The gear cases at the corners of our seabed crawler meet rocks with their end walls. Please design a replaceable shield for that wall, so that cobbles over 100 mm don't touch the paint behind it.

The wall is flat aluminium, upright, 150 mm wide and straight for 510 mm. It has six M5 threads for screws that enter 7 mm: two columns 100 mm apart, in three rows 180 mm apart. The columns' centreline lies 70 mm from the wall's inboard edge, and the top row 25 mm below the straight part's upper end. Silt must wash out from behind or through the shield. It should weigh under 0.6 kg. We need eight a year, for sea water.

A flat perforated plate does this with one laser cut. I choose 5052 sheet, 5 mm thick: it stands sea water well and forms no strong couple with the aluminium case. Paint covers it.

The holes set what gets through. A round stone on a 40 mm hole dips 5 mm only if its radius is under (20² + 5²) / (2 × 5) = 42.5 mm. So 40 mm holes would do for round stones over 85 mm across, but not for oblong ones: a cobble 100 mm across and 200 mm long would dip 100 × (1 − √(1 − 20² / 50²)) = 8.3 mm end on, 3.3 mm more than the plate is thick, and touch the paint. I therefore make the holes 28 mm. The same cobble then dips 100 × (1 − √(1 − 14² / 50²)) = 4.0 mm, and stays 1.0 mm off the wall. Holes of 30 mm would leave only 0.4 mm, which the sheet's tolerance and the breaking of the holes' edges can use up.

The twelve holes, in two columns 55 mm apart and six rows 60 mm apart, let silt out and bring the mass to about 0.54 kg. The plate is 126 × 380 mm. That leaves 10 mm from the end screws to the short edges and 13 mm from the columns to the long ones. The wall's lowest 115 mm stay bare. Six M5 screws 12 mm long pass the plate and enter the wall by 7 mm.

The part in CadQuery (millimetres):

```python
"""Long grille."""

import cadquery as cq

CLEAR = {3: 3.4, 4: 4.5, 5: 5.5, 6: 6.6, 8: 9, 10: 11, 12: 13.5}
GRILLE_W = 126
GRILLE_T = 5
GRILLE_HOLE = {6: 28, 3: 32}  # with six rows, a cobble 100 across and 200 long dips 4.0 end on
GRILLE_PITCH = (55, 60)
GRILLE_SCREWS = 50
SIDES = (-1, 1)


def grille_screws(rows):
    """Across and down from the grille's top middle."""
    return [(s * GRILLE_SCREWS, -down) for s in SIDES for down in range(10, 60 * rows + 11, 30 * rows)]


rows = 6

high = GRILLE_PITCH[1] * rows + 20
grille = (
    cq.Workplane("XY", origin=(0, -high / 2, 0))
    .rect(GRILLE_W, high)
    .extrude(GRILLE_T)
    .edges("|Z")
    .fillet(3)
    .faces(">Z")
    .workplane(origin=(0, -high / 2, 0))
    .rarray(*GRILLE_PITCH, 2, rows)
    .hole(GRILLE_HOLE[rows])
    .faces(">Z")
    .workplane(origin=(0, 0, 0))
    .pushPoints(grille_screws(rows))
    .hole(CLEAR[5])
)

result = grille
```
